Where a moving lens barrel passes through the deck of a plate reader, the gap round it must be closed to light, because faint luminescence is read in the dark chamber below. The barrel is 20 mm in diameter and stands in a 32 mm hole through the 8 mm deck; its nose moves between 13 mm and 3 mm below the deck's top face, and at the lowest point the arm that carries it lands on that face. The barrel must slide freely and stay centred by its own guide, in air of up to 45 °C, and 600 instruments a year need one closure each.

This seal has to touch a sliding barrel all round without steering it. Felt does that: it gives way if the barrel is slightly off centre, and slides on metal where foam would drag and tear.

The ring is 32 mm outside, to fill the deck's hole, where it is glued. Its bore is 19 mm, so it presses on the 20 mm barrel by 0.5 mm all round. A bore of 19.8 mm would press by only 0.1 mm, and that does not surely close the gap: a die cuts felt to about ±0.3 mm on the diameter, so such a bore can come out at 20.1 mm and stand 0.05 mm clear, and a barrel 0.2 mm off centre opens a gap on one side even at the nominal size. With the same scatter, the 19 mm bore presses by 0.35 to 0.65 mm, and by at least 0.15 mm on the slack side of a barrel 0.2 mm off centre. Soft felt 6.5 mm wide takes this with little friction.

It is 5 mm thick and lies flush with the deck's top. Higher, it would be crushed by the arm at the lowest position. With the head fully up, the nose is 3 mm below the top face, so 3 mm of felt still touches the barrel.

A plain flat ring is cut from 5 mm felt with a steel-rule die.

The part in build123d (millimetres):

```python
"""Light ring."""

from build123d import *

BARREL_D = 20
RING_D = 32
RING_THICK = 5
ON = (Align.CENTER, Align.CENTER, Align.MIN)
CUT = Mode.SUBTRACT


def round_bar(d, z0, z1, places=(Pos(),), mode=Mode.ADD):
    with Locations(*[p * Pos(0, 0, z0) for p in places]):
        Cylinder(d / 2, z1 - z0, align=ON, mode=mode)


def bore(d, z0, z1, places=(Pos(),)):
    round_bar(d, z0, z1, places, CUT)


outer = RING_D
inner = BARREL_D - 1  # still presses all round after the die's scatter and an off-centre barrel
length = RING_THICK

with BuildPart() as part:
    round_bar(outer, 0, length)
    bore(inner, 0, length)

result = part.part
```
